- This is the last wheel of a toy gearbox. It turns the shaft that drives a small walking robot.
- Shaft: steel hexagon, 1.7 mm across flats. The gear must turn with it, without a separate fastener.
- Datum: the inner face of the bearing journal on the same shaft, z = 0. The gear is located against it.
- Driving pinion: 8 teeth, module 0.5, profile shift +0.5, on a shaft 10.94 mm away, from z = 1.3 to 4.5. The wheel moulded onto it, 18.5 mm across, follows from z = 4.5 to 6.
- The end of another gear's pinion, 5.4 mm across, turns on the same shaft from z = 4.25 outward, at a different speed.
- Reduction wanted: 4.5 to 1.
- Torque 29 mN·m rated, at 17.5 rpm, and 42 mN·m stalled.
- Closed case, oiled once. 100,000 a year.

A reduction of 4.5 from 8 teeth needs 36. The pinion's shift of +0.5 is answered with −0.5, which suits the centre distance. The wheel is 1.5 mm wide and stands 2.6 to 4.1 mm from the journal, within the pinion's length and 0.15 mm short of the next gear.

Moulded acetal can grip the shaft by itself. The hexagon hole is 1.65 mm across flats on a 1.7 mm shaft, so it presses on. A 2.6 mm hub lengthens the hole to 4.1 mm, of which 3.9 mm grip behind the chamfer. The hub also sets the position: the gear goes on first, chamfer ahead, and the journal, pressed on behind it, pushes it along by the hub until the journal is home. At stall each of the six flats takes 42/6 = 7 mN·m. The pressure rises from the middle of a flat to its corner, 0.49 mm away, so it acts 0.33 mm from the middle, with 7/0.33 = 21 N. Over 0.49 x 3.9 mm that is 11 MPa on average and 22 MPa at the corner. Acetal yields at about 65 MPa, so the hole holds.

The outer face runs close to another gear, so the gate can't leave a stub there. It lies in a well 0.5 mm deep, 3.5 mm from the axis. A chamfer on the same face starts the shaft.

The part in CadQuery (millimetres):

```python
"""Output gear. The journal, pressed on after it, pushes it along the hexagon by its hub.

Here z = 0 is the wheel's face on the hub's side; the journal's inner face, the brief's datum, is at z = -2.6.
"""

import math
import cadquery as cq

LEAD_IN = 0.3
DRAFT = 1

MODULE = 0.5
WHEEL_T = 36
SHIFT = 0.5
WHEEL_FACE = 1.5
GEAR_HUB_D = 4.4
GATE_SINK, GATE_WELL_R, GATE_WELL_D = 0.5, 3.5, 1.6  # how deep a gate lies under a close face; place and size of the output gear's gate well
HEX_AF = 1.7
OUTPUT_Y = -6.4
JOURNAL_W = 9


def gear(module, teeth, shift=0, addendum=1, backlash=0.07, flare=0):
    """An involute gear's outline, 20 degrees, with one tooth on +x; under the base circle each flank flares out by so much."""
    pitch, pressure = module * teeth / 2, math.radians(20)
    base, tip, root = pitch * math.cos(pressure), pitch + module * (addendum + shift), pitch - module * (1.25 - shift)

    def half(r):
        roll = math.acos(min(base / r, 1))
        thick = module * (math.pi / 2 + 2 * shift * math.tan(pressure)) - backlash
        return math.degrees(thick / (2 * pitch) + math.tan(pressure) - pressure - math.tan(roll) + roll)

    def spot(r, angle):
        return r * math.cos(math.radians(angle)), r * math.sin(math.radians(angle))

    low, foot = max(base, root), half(root) + math.degrees(flare / root)
    middle = (2 * low + tip) / 3
    wheel = cq.Workplane("XY").moveTo(*spot(root, -foot))
    for k in range(teeth):
        turn = 360 * k / teeth
        if k:
            wheel = wheel.lineTo(*spot(root, turn - foot))
        if root < base:
            wheel = wheel.lineTo(*spot(low, turn - half(low)))
        wheel = (
            wheel.threePointArc(spot(middle, turn - half(middle)), spot(tip, turn - half(tip)))
            .lineTo(*spot(tip, turn + half(tip)))
            .threePointArc(spot(middle, turn + half(middle)), spot(low, turn + half(low)))
        )
        if root < base:
            wheel = wheel.lineTo(*spot(root, turn + foot))
    return wheel.close()


hub = -JOURNAL_W - OUTPUT_Y

wheel = gear(MODULE, WHEEL_T, -SHIFT, backlash=0.12, flare=0.1).extrude(WHEEL_FACE)
boss = cq.Workplane("YX").circle(GEAR_HUB_D / 2).extrude(-hub, taper=DRAFT)
hexagon = (
    cq.Workplane("XY", origin=(0, 0, hub))
    .polygon(6, 2 * (HEX_AF - 0.05) / math.sqrt(3))
    .extrude(WHEEL_FACE - hub)
)
lead_in = (
    cq.Workplane("YX", origin=(0, 0, WHEEL_FACE))
    .circle(HEX_AF / 2 + LEAD_IN)
    .extrude(LEAD_IN + 0.1, taper=45)
)
# keeps the gate's pip under the outer face, close to which other gears run
gate_well = (
    cq.Workplane("YX", origin=(GATE_WELL_R, 0, WHEEL_FACE))
    .circle(GATE_WELL_D / 2)
    .extrude(GATE_SINK, taper=5 * DRAFT)
)

result = wheel.union(boss).cut(hexagon).cut(lead_in).cut(gate_well)
```
